- Moving plate of a power-off brake in a robot joint: springs push it onto a lining, a magnet pulls it back 0.2 mm.
- Datum: the axis; angles as on the magnet body.
- Lining in front: ring 72 to 88 mm across, friction 0.35.
- Magnet body behind: 72 to 102 mm across, with a coil groove from 76 to 87 mm.
- Springs: twelve of 18.5 N, 4 mm across, on a 94 mm circle from 7.5° every 30°.
- Guides: four fixed sleeves, 5 mm outside, on the same circle from 52.5° every 90°. They also stop it turning.
- For fitting, two M3 screws on that circle, at 82.5° and 262.5°, come through the body and must draw the plate back.
- 1,000 a year, dry.

It must carry magnetic flux, so the plate is mild steel. It is laser cut, tapped, and ground on both faces, since a warped plate would use up the 0.2 mm stroke.

The magnet sets the thickness. The body's inner pole, 72 to 76 mm, has an area of 465 mm². At 2.3 mm the armature offers π × 76 × 2.3 = 549 mm² to the same flux, so it isn't the bottleneck.

Its outline, 72 by 102 mm, covers both poles and the springs. Four slots, 5.4 mm wide and open at the rim, slide on the sleeves with 0.2 mm at each side. They take the friction torque: 222 × 0.35 × 0.04 = 3.1 N m, or 17 N per sleeve. The two release threads lie midway between springs.

The model, in FreeCAD:

```python
"""Armature."""

import math

import FreeCAD as App
import Part
from FreeCAD import Vector


def polar(radius, angle):
    return radius * math.cos(math.radians(angle)), radius * math.sin(math.radians(angle))


class Pattern:
    """Evenly spaced places on a circle about the axis."""

    def __init__(self, d, count, first=0):
        self.d = d
        self.count = count
        self.first = first

    @property
    def angles(self):
        return [self.first + 360 * k / self.count for k in range(self.count)]

    @property
    def spots(self):
        return [polar(self.d / 2, angle) for angle in self.angles]


class Ring:
    """Sizes of the magnet body: bore, outside diameter and width."""

    def __init__(self, bore, d, width):
        self.bore = bore
        self.d = d
        self.width = width


ARMATURE_T = 2.3
BRAKE = Ring(72, 102, 7)
BRAKE_SPRINGS = Pattern(94, 12, 7.5)
SLEEVES = Pattern(BRAKE_SPRINGS.d, 4, 52.5)
RELEASE_HOLES = Pattern(BRAKE_SPRINGS.d, 2, 82.5)  # M3 threads: two screws draw the armature back for fitting
SLEEVE_SLOT = 5.4

AXIS = Vector(0, 0, 1)


def annulus(bore, d, height):
    return Part.makeCylinder(d / 2, height).cut(Part.makeCylinder(bore / 2, height))


def sleeve_slot():
    """Slot along +x, round at the inner end and open at the rim."""
    r = SLEEVE_SLOT / 2
    inner = SLEEVES.d / 2
    outer = BRAKE.d - inner
    arc = Part.Arc(Vector(inner, r, 0), Vector(inner - r, 0, 0), Vector(inner, -r, 0)).toShape()
    sides = Part.makePolygon([
        Vector(inner, -r, 0),
        Vector(outer, -r, 0),
        Vector(outer, r, 0),
        Vector(inner, r, 0),
    ])
    profile = Part.Face(Part.Wire([arc] + sides.Edges))
    return profile.extrude(Vector(0, 0, ARMATURE_T))


armature = annulus(BRAKE.bore, BRAKE.d, ARMATURE_T)
# the seam of the rim falls in the first slot
armature.rotate(Vector(0, 0, 0), AXIS, SLEEVES.first)

slot = sleeve_slot()
for angle in SLEEVES.angles:
    armature = armature.cut(slot.rotated(Vector(0, 0, 0), AXIS, angle))

for x, y in RELEASE_HOLES.spots:
    armature = armature.cut(Part.makeCylinder(3 / 2, ARMATURE_T + 2, Vector(x, y, -1)))

result = armature
Part.show(result)
```
